- Closes the underside of a drone's 16 mm round arm over four leads, two of 0.7 and two of 0.6 mm.
- Datum: rotor axis, z from the floor. The arm's axis crosses it at z 57.6 and falls 6° toward the body at x -94.
- Joint face: 5.9 below the arm's axis, stepping to 4.0 below it from x -25 to the pod.
- The pod, 15 in radius, ends the room at one end, the body at the other.
- Under the arm the leads lie between two rails, 4.6 over their outsides.
- The arm has 1.4 mm pilots facing down at x -22.3, y ±4.3, and in a post at x -55, whose foot is at z 46.3. At x -90.3 a 1.7 x 8 screw comes down from a seat at z 54.4; the arm's ceiling there is z 52.6.
- A lamp lens, its underside 2.3 below the axis, needs holding up at x -27.
- Handling loads only; 200,000 a year.

This is a lid that should look like part of the arm, so its outside carries on the 16 mm round. It is ABS, moulded with the parting on the joint face, about 81 mm long and 9.6 mm wide, spreading to about 14 mm at the pod.

The wall is about 0.95 mm. The channel is 4.8 mm wide and takes the rails with 0.1 mm a side, so they locate the lid. It narrows to 3.1 mm between the two screws near the pod and opens to 7 mm at the body, where the leads fan out.

Three screw heads sit in 3.5 mm wells below. The two wells near the pod run out through the side of the round, so their heads, 1.4 mm high, stand up to 0.6 mm out of it there, though each still has its whole seat. The middle screw passes a 5.4 mm boss that meets the arm's post. At the body end a 3.8 mm boss rises to the arm's ceiling and gives the screw from above nearly 5 mm of full thread. Two small props reach up to hold the lens.

CAD program (CadQuery, mm):

```python
"""Arm cover."""

import math
import cadquery as cq

DRAFT = 0.6
PLAY = 0.1
PILOT = 1.4
CLEAR = 1.9
HEAD_ROOM = 3.5
BOSS = 3.7
POD_TOP = 70.3
POD_R_TOP = 15.1
POD_R_BOTTOM = 14.8
ARM_D, ARM_Z, ARM_RISE, ARM_END = 16, 57.6, 6, -94
POST_AT = -55.3
SEAM, SEAM_AT_POD, SEAM_STEP = -5.9, -4, (-25.6, -24.4)  # the cover's joint, below the arm's axis, and where it steps up
COVER_SCREWS, COVER_SEAT = [(-22.3, y) for y in (4.3, -4.3)], 49.9
POST_X, POST_Z = POST_AT * math.cos(math.radians(ARM_RISE)), ARM_Z + POST_AT * math.sin(math.radians(ARM_RISE))
POST_SEAT = POST_Z - 6.45
POST_FOOT = POST_Z - 5.5
POST_BOSS, POST_RELIEF = 5.4, 7.8
ROOT_SCREW_X = -90.3
ROOT_FLOOR = -86.5
ROOT_Z = ARM_Z + ROOT_SCREW_X * math.tan(math.radians(ARM_RISE))
LENS_H = 4.6


def lean(length, angle=DRAFT):
    return length * math.tan(math.radians(angle))


def both_ways(points):
    """An outline that is symmetric about its first axis, from one half of it."""
    return [*points, *[(a, -b) for a, b in reversed(points) if b]]


def pin(d, start, end, at=(0, 0), draft=DRAFT):
    """A round boss or core pin, d across at start and narrowing by the draft toward end."""
    length = abs(end - start)
    cone = cq.Solid.makeCone(d / 2, d / 2 - lean(length, draft), length, cq.Vector(*at, start), cq.Vector(0, 0, end - start))
    return cq.Workplane(obj=cone)


ARM_ORIGIN = (0, 0, ARM_Z)
ARM_DIR = (math.cos(math.radians(ARM_RISE)), 0, math.sin(math.radians(ARM_RISE)))
ALONG = cq.Plane(ARM_ORIGIN, ARM_DIR, (-math.sin(math.radians(ARM_RISE)), 0, math.cos(math.radians(ARM_RISE))))
ARM_SIDE = cq.Plane(ARM_ORIGIN, ARM_DIR, (0, -1, 0))  # along the arm and up
ARM_ACROSS = cq.Plane(ARM_ORIGIN, (0, 1, 0), ARM_DIR)  # across the arm and up


def arm_rod(d):
    return cq.Workplane(ARM_ACROSS).workplane(offset=-5).circle(d / 2).extrude(ARM_END + 2)


def barrel(grow=0):
    """The pod's outside, run on below its slanted rim."""
    side = [(0, 38), (POD_R_BOTTOM + grow, 38), (POD_R_TOP + grow, POD_TOP), (0, POD_TOP)]
    return cq.Workplane("XZ").polyline(side).close().revolve(360, (0, 0, 0), (0, 1, 0))


def under_seam(half=10):
    """What belongs to the cover: all below the stepped joint."""
    joint = [(-3, SEAM_AT_POD), (SEAM_STEP[1], SEAM_AT_POD), (SEAM_STEP[0], SEAM), (-100, SEAM)]
    return cq.Workplane(ARM_SIDE).polyline([*joint, (-100, -60), (-3, -60)]).close().extrude(half, both=True)


COVER_SEATS = [*((at, COVER_SEAT) for at in COVER_SCREWS), ((POST_X, 0), POST_SEAT)]

sides = (
    cq.Workplane("XY", origin=(0, 0, 30))
    .polyline(both_ways([(ARM_END, 4.8), (SEAM_STEP[0] - 0.4, 4.8), (SEAM_STEP[1] + 0.3, 7.2), (-5, 7.2)]))
    .close()
    .extrude(30)
)
cover = arm_rod(ARM_D).intersect(under_seam()).intersect(sides).cut(barrel(PLAY))

# the channel for the leads, wider at the pod
channel = (
    cq.Workplane("XY", origin=(0, 0, 30))
    .polyline(both_ways([(ARM_END - 1, 3.5), (ROOT_FLOOR, 3.5), (ROOT_FLOOR + 4, 2.4), (-26, 2.4), (-24.5, 1.55), (-20, 1.55), (-18.5, 4.6), (-5, 4.6)]))
    .close()
    .extrude(30)
)
relief = cq.Workplane("XY", origin=(POST_X, 0, 30)).circle((POST_RELIEF - 0.4) / 2).extrude(30)
cover = cover.cut(channel.union(relief).intersect(arm_rod(ARM_D - 1.9)))
cover = cover.union(pin(POST_BOSS, POST_Z - 9, POST_FOOT, (POST_X, 0)).intersect(arm_rod(ARM_D - 1)))
for at, seat in COVER_SEATS:
    cover = cover.cut(pin(HEAD_ROOM, seat, seat - 5, at, draft=-1))
    cover = cover.cut(cq.Workplane("XY", origin=(*at, seat - 1)).circle(CLEAR / 2).extrude(5))

# two props under the lens, and the boss for the screw at the root
under_lens = cq.Workplane(ALONG).workplane(offset=-6.3).center(-27, 0).rect(10, 12).extrude(6.3 - LENS_H / 2)
for s in (1, -1):
    prop = cq.Workplane("XY", origin=(-26.75, 3.3 * s, 48.3)).rect(1.5, 1.4).extrude(5.7, taper=DRAFT)
    cover = cover.union(prop.intersect(under_lens))
cover = cover.union(pin(BOSS + 0.1, ROOT_Z - 7.3, ROOT_Z + 4.55, (ROOT_SCREW_X, 0)))
cover = cover.faces(">Z").edges("%CIRCLE").chamfer(0.4)
cover = cover.cut(pin(PILOT, ROOT_Z + 5, ROOT_Z - 4, (ROOT_SCREW_X, 0)))

result = cover
```
